- Holds one side of a hoist's plastic cover, about 0.5 kg, which comes off for service from outside.
- Datum: the underside of the hoist's top plate, and the hoist's centre plane.
- Top plate: 5 mm thick, with two 4.5 mm holes 96 mm out and 14 mm apart. Its M4 screws come from above.
- Cover: its outer face is 112.8 mm out at 62 mm below the datum, and leans inward by 3° toward the bottom. An M4 screw enters there, square to the face and, along the hoist, midway between those two holes.
- That screw sits in a plastic plug, which must land on a firm face 6 mm inside the cover's outer face.
- The chassis behind has an edge 98 mm out, starting 8 mm below the datum. On one side of the hoist its top slopes up between 84 and 80 mm out, to 3 mm below the datum.
- No loose nuts: there is no room for a hand.
- 240 a year.

An angle reaches all three screws: one leg under the top plate, the other hanging down behind the cover. The hanging leg is folded 3° off square, so the plug lands flat on it and the screw goes in straight.

I use 4 mm S235 because the screws need thread and there is no room for nuts. An M4 gets nearly six turns in 4 mm. The upper leg ends 4 mm above the chassis edge, and the hanging leg passes it with about 4 mm to spare. Inward, the upper leg stops 84 mm out, which leaves 2.5 mm to the chassis's slope.

At 26 mm wide it takes the two top screws 14 mm apart, which stop it from turning when the cover screw is tightened. The hanging leg runs 12 mm past the cover screw, enough to back the whole 22 mm plug. Laser-cut, folded, tapped and zinc plated.

The model, in CadQuery:

```python
"""Cover bracket. The top plate's underside is at z = -30; x counts from the hoist's centre plane, and y from midway between the top screws."""

import math
import cadquery as cq

TOP_Z = -30
COVER_HALF = (116, 184)
COVER_DRAFT = 3
PLUG_Z = -92
PLUG_DEPTH = 6
BRACKET_T = 4

draft = math.radians(COVER_DRAFT)
slope, top = math.tan(draft), TOP_Z - BRACKET_T / 2
PLUG_X = COVER_HALF[0] - (TOP_Z - PLUG_Z) * slope
PLUG_PLACE = cq.Plane(
    origin=(PLUG_X, 0, PLUG_Z),
    xDir=(0, 1, 0),
    normal=(math.cos(draft), 0, -math.sin(draft)),
)
BRACKET_X, BRACKET_W = 96, 26
BRACKET_SCREWS = [(BRACKET_X, y) for y in (-7, 7)]

# The middle of the sheet bends at bend_x and ends 12 below the seat
seat = PLUG_PLACE.toWorldCoords((0, 0, -PLUG_DEPTH - BRACKET_T / 2))
bend_x = seat.x + (top - seat.z) * slope
end_x, end_z = seat.x - 12 * slope, seat.z - 12

# Half the sheet's thickness, across the leg and along the top at the bend
across_x = BRACKET_T / 2 * math.cos(draft)
across_z = BRACKET_T / 2 * math.sin(draft)
corner = across_x / (1 - math.sin(draft))

bracket = (
    cq.Workplane("XZ")
    .polyline([
        (BRACKET_X - 12, TOP_Z),
        (bend_x + corner, TOP_Z),
        (end_x + across_x, end_z - across_z),
        (end_x - across_x, end_z + across_z),
        (bend_x - corner, TOP_Z - BRACKET_T),
        (BRACKET_X - 12, TOP_Z - BRACKET_T),
    ])
    .close()
    .extrude(BRACKET_W / 2, both=True)
)
bracket = bracket.edges("|Y").edges(">X").fillet(2 * BRACKET_T)
bracket = (
    bracket.edges("|Y")
    .edges(cq.selectors.NearestToPointSelector((bend_x - corner, 0, TOP_Z - BRACKET_T)))
    .fillet(BRACKET_T)
)

top_holes = (
    cq.Workplane("XY", origin=(0, 0, TOP_Z))
    .pushPoints(BRACKET_SCREWS)
    .circle(2)  # M4
    .extrude(-5)
)
plug_hole = (
    cq.Workplane(PLUG_PLACE)
    .circle(2)  # M4
    .extrude(-PLUG_DEPTH - 2 * BRACKET_T)
)

result = bracket.cut(top_holes).cut(plug_hole)
```
